We need 20,000 a year of the part that closes the coupling end of a 4 kW motor and centres the front bearing, so that a rotor gap of 0.4 mm stays even. Measured outward from its joint with the frame, it enters a 154 H7 bore, is held by three M8 bolts equally spaced at 89.5 mm radius, houses a 62 x 16 mm bearing whose outer face lies at 14 mm, and holds a 47 x 7 mm seal on the 30 mm shaft at 15 to 22 mm; the customer's coupling may start at 30 mm, and the end windings begin 23 mm inside the joint. The bearing brings 974 N radially and up to 220 N outward, the outside is exposed to dust and hoses, and our own foundry pours aluminium alloys, and iron from 4 mm thick.

An even rotor gap depends on the bearing pocket running true to the spigot. Both are therefore turned in one chucking, together with the seal seat. Three pads on the rim give the lathe's jaws their grip.

The part is sand cast in iron, then turned, drilled and painted. The pocket is 62 H7 with its floor at 14 mm, where the bearing's outward push of up to 220 N ends. The seal is pressed in from inside until it meets a shoulder at 22 mm, which sets its depth.

The web is 4 mm, the thinnest the foundry fills. Ribs 4 mm high on its outer face give it 8 mm of depth for less iron than a solid plate. The spigot wall is only 3 mm, so it is turned from thicker metal.

Three 9 mm thick lugs take the bolts outside the spigot. The hub ends at 24 mm, 6 mm short of the coupling.

CAD program (build123d, mm):

```python
"""Drive shield."""

from math import cos, radians, sin, tan
from build123d import *

DRAFT = 1.5
BARREL_R = 82
FRONT_SEAT_D = 154
LUG_W, LUG_R, LUG_T, BOLT_R = 16, 97.5, 9, 89.5
FRONT_LUGS = (90, 210, 330)
SHIELD_R, SHIELD_FACE, SHIELD_WEB, SHIELD_WALL = 82, 23, 19, 4
HUB_R, HUB_TOP = 29.5, 24
BOSS_R, BOSS_L, POCKET_FLOOR = 36, 10, 14  # the bearing's housing
SPIGOT_L, SPIGOT_WALL = 5, 3  # a transition fit, H7/js6
FIELD_R, FACE_RIB_W, FACE_RIB_PITCH = 70, 4, 14
CHUCK_PAD_W, SPOTFACE_D = 12, 20
BEARING_OD = 62
SEAL_OD = 47
SEAL_FLOOR = 22
SEAL_STOP_D = 40
SEAL_LEAD_IN = 20
M8_CLEAR = 9
UP = (Align.CENTER, Align.CENTER, Align.MIN)


def outline(*points):
    """A polygon; a third number rounds that corner."""
    with BuildSketch() as sketch:
        with BuildLine():
            Polyline(*[p[:2] for p in points], close=True)
        make_face()
        for u, v, radius in (p for p in points if len(p) == 3):
            fillet(sketch.vertices().sort_by_distance((u, v, 0))[0], radius)
    return sketch.sketch


def turned(*points):
    """A body of revolution about z, from (radius, z) corners."""
    with BuildPart() as body:
        with BuildSketch(Plane.XZ):
            add(outline(*points))
        revolve(axis=Axis.Z)
    return body.part


def lean(height, angle=DRAFT):
    return height * tan(radians(angle))


def polar(radius, angle):
    return radius * cos(radians(angle)), radius * sin(radians(angle))


def lug(angle, width=LUG_W, reach=LUG_R):
    """Section of a radial lug."""
    root, half = BARREL_R - 4.5, width / 2
    return Rot(0, 0, angle) * outline((root, -half - 0.5), (reach, -half, 2), (reach, half, 2), (root, half + 0.5))


def shield_body(seat_d, face):
    """Bowl and hub of the shield; z points away from the frame."""
    spigot, inside, roof = seat_d / 2, seat_d / 2 - SPIGOT_WALL, SHIELD_WEB - SHIELD_WALL
    return turned((0, -BOSS_L), (BOSS_R, -BOSS_L), (BOSS_R + 1, roof, 3), (inside - 1, roof, 3), (inside, -SPIGOT_L), (spigot - 0.8, -SPIGOT_L),
                  (spigot, 0.8 - SPIGOT_L), (spigot, 0), (SHIELD_R, 0), (SHIELD_R - 2, face, 5), (HUB_R + 1, face), (HUB_R, HUB_TOP), (0, HUB_TOP))


def drive_shield_body():
    rise = SHIELD_FACE - SHIELD_WEB
    with BuildPart() as field:  # the sunk field between the ribs
        add(turned((HUB_R + 2.5, SHIELD_WEB), (FIELD_R - 2, SHIELD_WEB), (FIELD_R, SHIELD_FACE), (HUB_R + 1.5, SHIELD_FACE)))
        for offset in (FACE_RIB_PITCH * k for k in range(-3, 4)):
            with BuildSketch([Plane(Rot(0, 0, a) * Plane.YZ.offset(abs(offset) - FACE_RIB_W / 2).location) for a in (0, 90, 180, 270)]):
                with Locations((offset, SHIELD_WEB + rise / 2)):
                    Trapezoid(FACE_RIB_W + 2 * lean(rise, 10), rise, 80)
            extrude(amount=FIELD_R + FACE_RIB_W, mode=Mode.SUBTRACT)
    with BuildPart() as shield:
        add(shield_body(FRONT_SEAT_D, SHIELD_FACE))
        with BuildSketch():
            add([lug(a) for a in FRONT_LUGS])
        extrude(amount=LUG_T, taper=DRAFT)
        add(field.part, mode=Mode.SUBTRACT)
        with BuildSketch():  # pads for the lathe's jaws
            with PolarLocations(SHIELD_R - 2.5, 3, FRONT_LUGS[0] + 60):
                RectangleRounded(8, CHUCK_PAD_W, 1)
        extrude(amount=SHIELD_FACE - 1, taper=1.2)
    return shield.part


SHIELD_BORE = [(BEARING_OD / 2 + 0.8, -BOSS_L), (BEARING_OD / 2, 0.8 - BOSS_L), (BEARING_OD / 2, POCKET_FLOOR), (SEAL_OD / 2 + lean(1, SEAL_LEAD_IN), POCKET_FLOOR),
               (SEAL_OD / 2, POCKET_FLOOR + 1), (SEAL_OD / 2, SEAL_FLOOR), (SEAL_STOP_D / 2, SEAL_FLOOR)]
body = drive_shield_body()
lugs = FRONT_LUGS
seat = LUG_T

with BuildPart() as shield:
    add(body)
    add(turned((0, -BOSS_L), *SHIELD_BORE, (SEAL_STOP_D / 2, HUB_TOP), (0, HUB_TOP)), mode=Mode.SUBTRACT)
    with Locations([(*polar(BOLT_R, a), seat) for a in lugs]):
        Cylinder(SPOTFACE_D / 2, HUB_TOP, align=UP, mode=Mode.SUBTRACT)
        Hole(M8_CLEAR / 2)

result = shield.part
```
